An emergency stop button sits in each corner of a driverless vehicle's skirt. It needs a small panel to hold it.
- The skirt is 3 mm thick and has an opening of 88 × 58 mm, corners R2. The button is at its centre.
- Directly behind the skirt stands a steel plate with a 46 mm hole on the same centre, for the button's contacts. It has M4 threads 33 mm to either side, along the opening's length.
- The button is a standard 22 mm type to IEC 60947-5-1, clamped by its own nut from behind.
- It gets struck by hand: take 250 N.
- The spot is knocked and scratched, and the floor is washed.
- The panel must come out forwards, with the button on it.
- Quantity: 120 a year.

The panel drops into the skirt's opening and bears on the plate behind, so the blow goes into the frame and not into the skirt. At 86 × 56 mm it has 1 mm of play all round.

Between the edges of the 46 mm hole it bends like a short strip, weakened by the button's own hole. 250 N × 46 / 4 on 34 mm of width and 1.9 mm of thickness gives about 140 MPa, which 304 carries. Stainless also needs no paint that a knock could chip.

On its own, though, the panel would leave bare steel around the button, where an emergency stop needs a yellow background (ISO 13850). So a yellow plastic disc, 1 mm thick and 54 mm across with a 22.3 mm hole, is clamped under the button's collar. It clears the M4 screws' 7.6 mm heads by 2 mm and comes out with the panel. Panel and disc are 2.9 mm thick together, so the disc's edge doesn't stand out of the 3 mm skirt, where a knock could catch it.

The piece is flat and laser-cut. It has the standard 22.3 mm panel hole in the middle and two 4.5 mm holes for M4 screws, 66 mm apart. With those screws out, panel and button come forwards together.

CAD program (CadQuery, mm):

```python
"""Button plate."""

import cadquery as cq

T2 = 1.9
CLEAR = {3: 3.4, 4: 4.5, 5: 5.5, 6: 6.6, 8: 9, 10: 11, 12: 13.5, 16: 17.5}  # clearance holes, ISO 273
SIDES = (-1, 1)
SEAM = 2
BUTTON_GAP = (88, 58)
BUTTON_SCREW_X = 33


def make_button_plate():
    return (
        cq.Workplane("XY")
        .rect(BUTTON_GAP[0] - SEAM, BUTTON_GAP[1] - SEAM)
        .extrude(T2)
        .edges("|Z")
        .fillet(2)
        .cut(cq.Workplane("XY").circle(22.3 / 2).extrude(T2))  # IEC 60947-5-1 panel hole; a yellow disc lies under the button's collar
        .cut(cq.Workplane("XY").pushPoints([(s * BUTTON_SCREW_X, 0) for s in SIDES]).circle(CLEAR[4] / 2).extrude(T2))
    )


result = make_button_plate()
```
